A soft silicone hose, 0.5 mm bore and 1 mm outside, has to be joined airtight to a rigid plastic part whose hole is 0.75 mm across and 2.8 mm deep, ending on a shoulder round a 0.5 mm air passage. The joint carries air at up to 0.05 bar, must not choke it, has to hold while the hose flexes, and goes through the autoclave at 121 °C; each pipette has 24 such joints, which makes 48,000 a year.

At this size the cheapest accurate start is hypodermic tube, 0.7 mm outside with a 0.4 mm bore, in stainless steel for the steam. Cut to 7 mm, it needs only its hose end ground and its edges tumbled.

The lower 3.2 mm keeps the full 0.7 mm. It stands on the hole's shoulder, which sets its height, and leaves 0.025 mm all round for a sealing adhesive.

The other 3.8 mm takes the hose. I grind it to a neck that tapers to 0.6 mm, then a barb of 0.66 mm whose nose runs back to 0.6 mm over the last 1.2 mm. The barb stretches the 0.5 mm hose by about a third, and the step behind it resists pulling off. A deeper neck would hold better, but at 0.6 mm the wall is already down to 0.1 mm.

CAD program (build123d, mm):

```python
"""Nipple."""

from build123d import *

NIPPLE_D = 0.7
NIPPLE_BORE = 0.4
NIPPLE_L = 7
NIPPLE_IN = 2.8
BARB_D = 0.66
BARB_NECK = 0.6
BARB_L = 1.2


def nipple_profile():
    """Seat, neck and barb, as r, z."""
    seat, barb = NIPPLE_IN + 0.4, NIPPLE_L - BARB_L
    return [(NIPPLE_D / 2, 0), (NIPPLE_D / 2, seat), (BARB_D / 2, seat), (BARB_NECK / 2, barb - 0.1), (BARB_D / 2, barb), (BARB_NECK / 2, NIPPLE_L)]


with BuildPart() as nipple:
    with BuildSketch(Plane.XZ):
        Polygon((NIPPLE_BORE / 2, 0), *nipple_profile(), (NIPPLE_BORE / 2, NIPPLE_L), align=None)
    revolve(axis=Axis.Z)

result = nipple.part
```
